Above the doorway of an outdoor cat house, a short crosspiece closes the gap between a corner post and a door jamb, whose faces are 182 mm apart. With heights from the ground, the threshold is at 427 mm and must have at least 180 mm clear above it, and a 9 mm thick wall board above the doorway has its lower edge at 657 mm, which has to be kept in line and may move by 1 mm as the weather changes. Post and jamb are 18 mm thick; the post is 30 mm of solid wood here, the jamb has 22 mm behind a slot, and a cat may hang 80 N on the middle of the piece, 2,000 of which are made a year.

This piece is a small beam that also guides a loose board. I cut it 182 mm long from 30 x 18 mm planed spruce, the thickness of its neighbours, and paint it. Its long edges are rounded 1.5 mm, which suits a passage for cats.

The upper edge has a groove 9.6 mm wide and 8 mm deep. With the top at 661 mm, the board stands 4 mm into it and has 4 mm free below, so it can swell without pushing the piece down. The doorway is then 204 mm high.

Each end has one pilot hole for a 3.5 x 45 screw, in the middle of the 22 mm of wood under the groove. It is 15.5 mm deep at the solid post and 23.5 mm at the jamb. One screw an end is enough, as the board in the groove stops the piece turning. At 80 N the solid part sees about 2.5 MPa.

The model, in OpenSCAD:

```openscad
// Door head. x runs from the post's face to the jamb; y is up, from the piece's centre line, 646 mm above the ground.

$fn = 96;

frame_w = 30;
frame_t = 18;
ease = 1.5;
groove_d = 8;
fit = 0.6;
door_w = 182;
slat_t = 9;
frame_screw = [3.5, 45];
pilot_d = [[3, 2], [3.5, 2.5], [4.2, 3.2]];
groove_w = slat_t + fit;
// a member's centre, and the middle of the wood behind its groove
half = frame_w / 2;
core = (frame_w - groove_d) / 2;
eps = 0.01;

// Planed timber along x.
module stock(start, end, w = frame_w, t = frame_t, r = ease) {
    translate([start, 0, 0])
        rotate([90, 0, 90])
            linear_extrude(end - start)
                offset(r) offset(delta = -r)
                    square([w, t], center = true);
}

// Pilot hole, up along z, for a screw that first passes through so much of other pieces; ten diameters deep at most.
module pilot(screw, passes) {
    d = lookup(screw[0], pilot_d);
    depth = min(screw[1] - passes + 0.5, 10 * d);
    translate([0, 0, -eps])
        cylinder(d = d, h = depth + eps);
}

module groove() {
    translate([-eps, half - groove_d, -groove_w / 2])
        cube([door_w + 2 * eps, 2 * groove_d, groove_w]);
}

difference() {
    stock(0, door_w);
    groove();
    translate([0, core - half, 0])
        rotate([0, 90, 0])
            pilot(frame_screw, frame_w);
    translate([door_w, core - half, 0])
        rotate([0, -90, 0])
            pilot(frame_screw, 2 * core);
}
```
